- Seals a hollow connector pedestal on top of a motor's frame, to IP65 against coolant mist.
- Datum: the connector's centre line. The pedestal's foot reaches 37.5 mm forward, 25 mm back and 23.5 mm to each side, with walls 3 mm thick.
- Four metal feet under it stand on the frame and hold it 1.5 mm off. Their centres form a 34.9 mm square. They reach 21.55 mm fore and aft and 19 mm sideways, and the connector's screws run through them.
- The frame has a window for the leads, 34 × 26 mm, on the same centre. The leads also need the pedestal's hollow front, 26.5 mm wide.
- 12,000 a year; fitted by hand.

The feet carry the screws' force, so the rubber only has to fill a 1.5 mm gap. I cut it from 2 mm nitrile sheet, which is then squeezed by a quarter and stands coolant and oil.

Outside, it follows the pedestal's foot, 62.5 × 47 mm. Inside, one opening of 43.7 × 38.6 mm goes round all four feet with 0.3 mm play. The feet thus keep the gasket in place, and the screws need no holes in the rubber, so there are no small rings to tear or leak.

A tongue of the opening, 26.5 mm wide, runs forward to 34.5 mm and leaves the front of the hollow free for the leads. What remains is a closed band: 3 mm at the front of the tongue, 3.15 mm at the rear and 4.2 mm at the sides. The front corners stay solid.

CAD program (CadQuery, mm):

```python
"""Pedestal gasket. Its opening fits round the pedestal's four feet, which keep it in place."""

import cadquery as cq

GASKET_T = 2
GASKET_PLAY = 0.3
POWER_PLUG = dict(holes=34.9)
PEDESTAL_FOOT = (-37.5, 25, 23.5)               # front, rear and half width
PEDESTAL_WALL, PEDESTAL_R, PEDESTAL_BOSS = 3, 2.5, 4.2
PEDESTAL_STOPS_W = 38                           # across the four feet


def rounded_plate(length, width, r, x):
    """A plate of the gasket's thickness with rounded corners, its middle at x."""
    return (
        cq.Workplane("XY")
        .box(length, width, GASKET_T, centered=(True, True, False))
        .edges("|Z")
        .fillet(r)
        .translate((x, 0, 0))
    )


PEDESTAL_FOOT_R = PEDESTAL_BOSS - 0.1

foot_front, foot_rear, foot_half = PEDESTAL_FOOT
front, near = foot_front + PEDESTAL_WALL, POWER_PLUG["holes"] / 2 - PEDESTAL_BOSS

result = (
    rounded_plate(foot_rear - foot_front, 2 * foot_half, PEDESTAL_R, (foot_front + foot_rear) / 2)
    .cut(rounded_plate(POWER_PLUG["holes"] + 2 * (PEDESTAL_FOOT_R + GASKET_PLAY), PEDESTAL_STOPS_W + 2 * GASKET_PLAY, 1, 0))
    .cut(rounded_plate(-front, 2 * near, 1.2, front / 2))
)
```
